If a robot's elbow overruns its limit, a block on the forearm has to hit a buffer on the upper arm and stop it. Design that block.

Heights are measured from the floor of its pocket in the aluminium forearm, away from the forearm. The pocket is centred 195 mm from the elbow axis. It is 10 mm deep and 130.4 mm long in the direction of travel, with two M16 threads 98 mm apart. The buffers are 40 mm across, centred at the same radius and at height 93; one is met at each end of the swing. A reducer flange of 172.5 mm radius lies inside the block's path, and a cover begins at 211 mm radius outside it. The upper arm's face is at height 132, but its cover also lies in the block's path and comes as near as about height 111.

The thrust is 77 kN, from either side. Dry indoor use, ten needed a year.

It is a flat profile loaded in its own plane, so I cut it by laser from 25 mm S355 plate. That thickness leaves 10 mm to the reducer flange. Sole and foot ends are milled, because they locate it and take the thrust.

The post is 100 mm high and covers the buffer from height 73 upward. It tapers from 68 mm at the foot to 40 mm at the tip. The thrust acts about 64 mm above the 24 mm foot: 77,000 × 64 / (25 × 68² / 6) = 256 MPa there, and about 260 partway up the taper, below the steel's yield of about 345.

The foot is 130 mm long and nearly fills the pocket. Two M16 screws at 100 kN each hold 0.15 × 200 = 30 kN by friction. The other 47 kN bears on 10 × 25 mm of aluminium, or 188 MPa. That is close to yield, so the pocket is checked after a full-force stop.

CAD program (build123d, mm):

```python
"""Elbow dog, drawn lying on its side: Y is the height above the pocket's floor."""

import math
from typing import NamedTuple
from build123d import *

DOG_FOOT = (130, 24)
DOG_POST = (68, 40, 70, 100)
DOG_T = 25
PITCH = {3: 0.5, 4: 0.7, 5: 0.8, 6: 1, 8: 1.25, 10: 1.5, 12: 1.75, 16: 2, 20: 2.5}
CLEAR = {3: 3.4, 4: 4.5, 5: 5.5, 6: 6.6, 8: 9, 10: 11, 12: 13.5, 16: 17.5, 20: 22}


class Holes(NamedTuple):
    """Like holes that enter a face. kind: drill, ream or tap."""
    plane: Plane
    spots: list
    d: float
    depth: float
    kind: str = "drill"
    through: bool = True
    fine: float = 0  # a thread's pitch, if it isn't coarse

    def pitch(self):
        return self.fine or PITCH.get(self.d, 0)

    def mouths(self):
        return [self.plane.from_local_coords(spot) for spot in self.spots]

    def places(self, lift=0):
        return [Location(self.plane) * Pos(*spot, lift) for spot in self.spots]

    def drill_depth(self):
        return self.depth + (0 if self.through else {"tap": 3 * self.pitch(), "ream": 0.6, "drill": 0}[self.kind])

    def cutters(self):
        core = {"tap": round(self.d - self.pitch() + 0.01, 1), "ream": self.d - 0.2, "drill": self.d}[self.kind] / 2
        floor = [(0, -self.depth)] if self.through else [(core, -self.depth), (core, -self.drill_depth())] * (self.kind != "drill") + [(0, -self.drill_depth() - core / math.tan(math.radians(59)))]
        cutter = Solid.revolve(Face(Wire.make_polygon([(r, 0, z) for r, z in [(0, 0), (self.d / 2, 0), (self.d / 2, -self.depth), *floor]])), 360, Axis.Z)
        return [place * cutter for place in self.places()]

    def threads(self):
        return [{"male": False, "d": self.d, "pitch": self.pitch(), "from": p, "to": p - self.plane.z_dir * self.depth} for p in self.mouths() if self.kind == "tap"]


def clear(plane, spots, thread, depth):
    return Holes(plane, spots, CLEAR[thread], depth)


def from_below(holes):
    """The same spots, entered from under their plane."""
    return holes._replace(plane=Plane(holes.plane.origin, holes.plane.x_dir, -holes.plane.z_dir), spots=[(x, -y) for x, y in holes.spots])


def drill(*groups):
    add([cutter for holes in groups for cutter in holes.cutters()], mode=Mode.SUBTRACT)


def grid(dx, dy, nx=2, ny=2, about=(0, 0)):
    return [(about[0] + (i - (nx - 1) / 2) * dx, about[1] + (j - (ny - 1) / 2) * dy) for j in range(ny) for i in range(nx)]


DOG_SCREWS = DOG_FOOT[0] - 32
DOG_HOLES = from_below(clear(Plane.XZ.offset(-DOG_FOOT[1]), grid(DOG_SCREWS, 0, 2, 1, (0, DOG_T / 2)), 16, DOG_FOOT[1]))


def dog_outline():
    (length, foot), (root, tip, taper, height) = DOG_FOOT, DOG_POST
    side = [(length / 2, 0), (length / 2, foot), (root / 2, foot), (tip / 2, taper), (tip / 2, height)]
    with BuildSketch() as dog:
        Polygon(*side, *((-x, y) for x, y in side[::-1]), align=None)
        fillet(dog.vertices().filter_by(lambda v: v.Y > 0), 2.5)
    return dog.sketch.face()


with BuildPart() as dog:
    extrude(dog_outline(), DOG_T, dir=(0, 0, 1))
    drill(DOG_HOLES)

result = dog.part
```
